Body of a servo motor: it holds the front bearing and stator and bolts to the machine. Distances run back from the mounting face; x and y start at the shaft axis.
- Machine: 80 mm square face, 70 h7 × 3 mm pilot, four M5 bolts with 10 mm washers on a 90 mm circle, fitted from behind
- Bearing 42 × 12 mm, tight, from 4 mm, set into the warm housing with retaining compound; 1.75 mm retaining ring and 42 × 5 mm seal ahead
- Stator 75.09 mm across, from 20.5 to 60.5 mm, gripped up to 100 °C; end turns reach forward to 14 mm
- Rotor 49 mm across, from 20.5 mm, with a 47 mm end plate from 19.5 mm
- Potting resin round the stator, up to 69.2 mm; its 50 mm mandrel seals on the end of the bearing boss
- Bracket: joint at 74 mm, 75.46 mm spigot with O-ring, M4 screws at (−35.5, 21) and every 90°
- Power outlet: face at y 39.2; M2 screws at 58.4 and 70.2 mm, x ±14.3; terminal plug 5.5 × 11.9 mm at 67.4 mm; M3 earth screw at 64.3 mm, x 11.6
- Bearing load 578 N radial, 242 N axial
- 100,000 a year

One A380 die casting carries bearing, stator and flange, so heat crosses no joint between the stator's seat and the flange. The volume pays for the die.

Both ends are turned. The 75 mm bore grips the stator by 0.09 mm, of which about 0.03 mm is left at 100 °C. The bearing's seat is 0.02 mm tight, which is lost about 50 °C above room temperature; the retaining compound, cured warm, then holds the ring. The bearing stops on a solid shoulder with a 37.5 mm bore. Ahead of it, the retaining-ring groove leaves 5.15 mm of land.

A pocket round the 48 mm bearing boss makes room for the end turns. Six ribs, about 2.7 mm wide at the foot, brace the boss and stop at 13 mm, short of the wire. The outside has 0.55° of draft. Its four corners are recessed over the full length behind the flange, with flat 10.1 mm seats for the washers.

A 20° ramp at the rear mouth leads the O-ring in. The outlet's face is milled flat; over the rear bore 1.45 mm of wall remains, and 1.05 mm at the ramp's mouth.

The part in CadQuery (millimetres):

```python
"""Housing."""

import math

import cadquery as cq

FLANGE, FLANGE_T, FLANGE_R = 80, 8, 5
EDGE_BREAK = 0.3  # on the mounting face's rim and bolt holes
PILOT_D, PILOT_H = 69.98, 3
BOLT_CIRCLE, BOLT_HOLE, BOLT_SEAT_D = 90, 6, 10.1  # the seats take ISO 7089 washers
FACE_GROOVE_R, FACE_GROOVE_W, FACE_GROOVE_DEPTH = 29.5, 5, 1
STOCK = 0.5
CAST_R = 0.8
LEAD_IN = 0.4
HOUSING_END, HOUSING_DRAFT = 74, 0.55
RECESS, RECESS_R, BAND_R, ROOT_R = 13.6, 6.3, 4.3, 1.5
SEAL_D = 42
SHOULDER_BORE = 37.5
FRONT_BEARING_AT, BOSS_END, BOSS_D = 4, 18.8, 48
POCKET_D, POCKET_FLOOR, RIBS, RIB_W, RIB_END = 73, 1, 6, 2.8, 13
CORNER_CORE, CORNER_CORE_D, CORNER_CORE_L = (34.6, 21.6), 4.6, 12
REGISTER_D, REGISTER_AT, REGISTER_RAMP = 75.5, 62, 1.1  # a ramp of 20 degrees leads the O-ring in
TIE_SCREW, TIE_THREAD = (-35.5, 21), 11  # one of the four M4 bracket screws
WINDOW_X, WINDOW_L, WINDOW_W, WINDOW_R = 67.4, 5.6, 12, 2.7
FRONT_BEARING = (20, 42, 12, 27, 6.35)
FRONT_BEARING_END = FRONT_BEARING_AT + FRONT_BEARING[2]
BORE_GROOVE_D, BORE_GROOVE_W, BORE_RING_T = 44.5, 1.85, 1.75
FRONT_FIT, SEAL_BACK = 0.02, FRONT_BEARING_AT - BORE_RING_T  # seat N7; the seal stops on the circlip, whose groove has 5.15 of land
STATOR_D = 75
STACK_AT = 20.5
OUTLET_W = 34
OUTLET_SEAT = 39.2
NOSE_FROM = 49.3
SEAT_FROM, SEAT_W, SEAT_R = NOSE_FROM - 0.5, OUTLET_W + 2, 4.5
OUTLET_SCREW_Y = 14.3
OUTLET_SCREWS = [(x, side * OUTLET_SCREW_Y) for x in (58.4, 70.2) for side in (-1, 1)]
EARTH = (64.3, 11.6)
PITCH = {2: 0.4, 2.5: 0.45, 3: 0.5, 4: 0.7, 5: 0.8}


def level(z):
    return cq.Workplane("XY", origin=(0, 0, z))


def around(point, count, start=0):
    """The point, repeated evenly round the axis."""
    x, y = point
    angles = [math.radians(start + 360 * k / count) for k in range(count)]
    return [(x * math.cos(a) - y * math.sin(a), x * math.sin(a) + y * math.cos(a)) for a in angles]


def drill_depth(d, thread):
    """Depth of the tap drill's full diameter under a blind thread."""
    return thread + 3 * PITCH[d]


def turned(points):
    """A solid turned about the Z axis from (radius, z) points."""
    return cq.Workplane("XZ").polyline(points).close().revolve(360, (0, 0, 0), (0, 1, 0))


def tapped_hole(d, thread):
    """A blind tapped hole that runs from the origin to -Z."""
    core, deep = (d - PITCH[d]) / 2, drill_depth(d, thread)
    return turned([(0, 0), (d / 2, 0), (d / 2, -thread), (core, -thread), (core, -deep), (0, -deep - 0.6 * core)])


def body_outline(proud=0):
    """The square with four recessed corners that housing and bracket share."""
    o, i = (FLANGE + proud) / 2, FLANGE / 2 - RECESS
    points = [(o, -i), (o, i), (i, i), (i, o), (-i, o), (-i, i), (-o, i),
              (-o, -i), (-i, -i), (-i, -o), (i, -o), (i, -i), (o, -i)]
    return (
        cq.Sketch()
        .polygon(points)
        .vertices(">X or <X or >Y or <Y")
        .fillet(BAND_R)
        .reset()
        .vertices(cq.selectors.BoxSelector((-i - 1, -i - 1, -1), (i + 1, i + 1, 1)))
        .fillet(RECESS_R)
        .reset()
    )


CORNER_CORES = around(CORNER_CORE, 4) + around(CORNER_CORE[::-1], 4)


def front_pocket():
    """The room between bearing boss and wall, crossed by ribs"""
    boss, wall, top = BOSS_D / 2, POCKET_D / 2, STACK_AT + STOCK
    ribs = (
        level(0)
        .polarArray((BOSS_D + POCKET_D) / 4, 0, 360, RIBS)
        .rect(18, RIB_W)
        .extrude(RIB_END, taper=2.5)
    )
    return (
        turned([(boss + 0.7, POCKET_FLOOR), (wall - 0.8, POCKET_FLOOR), (wall, top), (boss - 0.1, top)])
        .cut(ribs)
        .edges(cq.selectors.BoxSelector((-wall, -wall, 0), (wall, wall, RIB_END + STOCK)))
        .fillet(CAST_R)
    )


# Flange and body, with the root fillet between them
half = FLANGE / 2 + 2
housing = (
    level(0)
    .rect(FLANGE + 10, FLANGE + 10)
    .extrude(FLANGE_T)
    .union(level(0).placeSketch(body_outline(proud=0.1)).extrude(HOUSING_END, taper=HOUSING_DRAFT))
    .edges(cq.selectors.BoxSelector((-half, -half, FLANGE_T - 0.1), (half, half, FLANGE_T + 0.1)))
    .fillet(ROOT_R)
)
envelope = cq.Sketch().rect(FLANGE, FLANGE).vertices().fillet(FLANGE_R).reset()
housing = housing.intersect(level(-STOCK).placeSketch(envelope).extrude(HOUSING_END + 2, taper=HOUSING_DRAFT))

# flat seats for the bolts' washers
bolt_seats = level(FLANGE_T).polarArray(BOLT_CIRCLE / 2, 45, 360, 4).circle(BOLT_SEAT_D / 2).extrude(ROOT_R, taper=-2)
bolt_holes = level(0).polarArray(BOLT_CIRCLE / 2, 45, 360, 4).circle(BOLT_HOLE / 2).extrude(FLANGE_T)
housing = housing.cut(bolt_seats).cut(bolt_holes).faces("<Z").edges().chamfer(EDGE_BREAK)

pilot = level(-PILOT_H).circle(PILOT_D / 2).extrude(PILOT_H).faces("<Z").edges().chamfer(LEAD_IN)
housing = housing.union(pilot)

FRONT_SEAT_R = (FRONT_BEARING[1] - FRONT_FIT) / 2
SEAT_CONTOUR = [(SEAL_D / 2 + LEAD_IN, -PILOT_H), (SEAL_D / 2, 0.8 - PILOT_H), (SEAL_D / 2, SEAL_BACK), (FRONT_SEAT_R, SEAL_BACK + 1),
                (FRONT_SEAT_R, FRONT_BEARING_END), (SHOULDER_BORE / 2, FRONT_BEARING_END), (SHOULDER_BORE / 2, BOSS_END)]
BOSS_CONTOUR = [(BOSS_D / 2 + 1, BOSS_END), (BOSS_D / 2 + 1, STACK_AT)]  # the potting mandrel seals on this face
STATOR_CONTOUR = [(STATOR_D / 2, STACK_AT), (STATOR_D / 2, REGISTER_AT - 1), (REGISTER_D / 2, REGISTER_AT),
                  (REGISTER_D / 2, HOUSING_END - REGISTER_RAMP), (REGISTER_D / 2 + LEAD_IN, HOUSING_END)]

bore = turned([(0, -PILOT_H), *SEAT_CONTOUR, *BOSS_CONTOUR, *STATOR_CONTOUR, (0, HOUSING_END)])
bore_groove = level(FRONT_BEARING_AT - BORE_GROOVE_W).circle(BORE_GROOVE_D / 2).extrude(BORE_GROOVE_W)
housing = housing.cut(bore).cut(front_pocket()).cut(bore_groove)

inner, outer = FACE_GROOVE_R - FACE_GROOVE_W / 2, FACE_GROOVE_R + FACE_GROOVE_W / 2
front, floor = -PILOT_H - STOCK, FACE_GROOVE_DEPTH - PILOT_H
face_groove = (
    turned([(inner, front), (outer, front), (outer - 0.6, floor), (inner + 0.6, floor)])
    .faces(">Z")
    .edges()
    .fillet(CAST_R)
)
housing = housing.cut(face_groove)

# the eight corner columns are cored out from the mounting face
corner_cores = level(-STOCK).pushPoints(CORNER_CORES).circle(CORNER_CORE_D / 2).extrude(CORNER_CORE_L + STOCK, taper=3)
housing = housing.cut(corner_cores)

tie_hole = tapped_hole(4, TIE_THREAD)
for x, y in around(TIE_SCREW, 4):
    housing = housing.cut(tie_hole.translate((x, y, HOUSING_END)))

# Milled seat of the power outlet, with its window and its threads
seat = cq.Plane(origin=(0, OUTLET_SEAT, 0), xDir=(0, 0, 1), normal=(0, 1, 0))
outlet_seat = (
    cq.Workplane(seat)
    .moveTo(SEAT_FROM + 20, 0)
    .rect(40, SEAT_W)
    .extrude(2)
    .edges("|Y")
    .fillet(SEAT_R)
)
window = (
    cq.Workplane(seat)
    .moveTo(WINDOW_X, 0)
    .rect(WINDOW_L, WINDOW_W)
    .extrude(-7)
    .edges("|Y")
    .fillet(WINDOW_R)
)
outlet_threads = cq.Workplane(seat).pushPoints(OUTLET_SCREWS).circle(2 / 2).extrude(-7)
earth_thread = cq.Workplane(seat).moveTo(*EARTH).circle(3 / 2).extrude(-7)
housing = housing.cut(outlet_seat).cut(window).cut(outlet_threads).cut(earth_thread)

result = housing
```
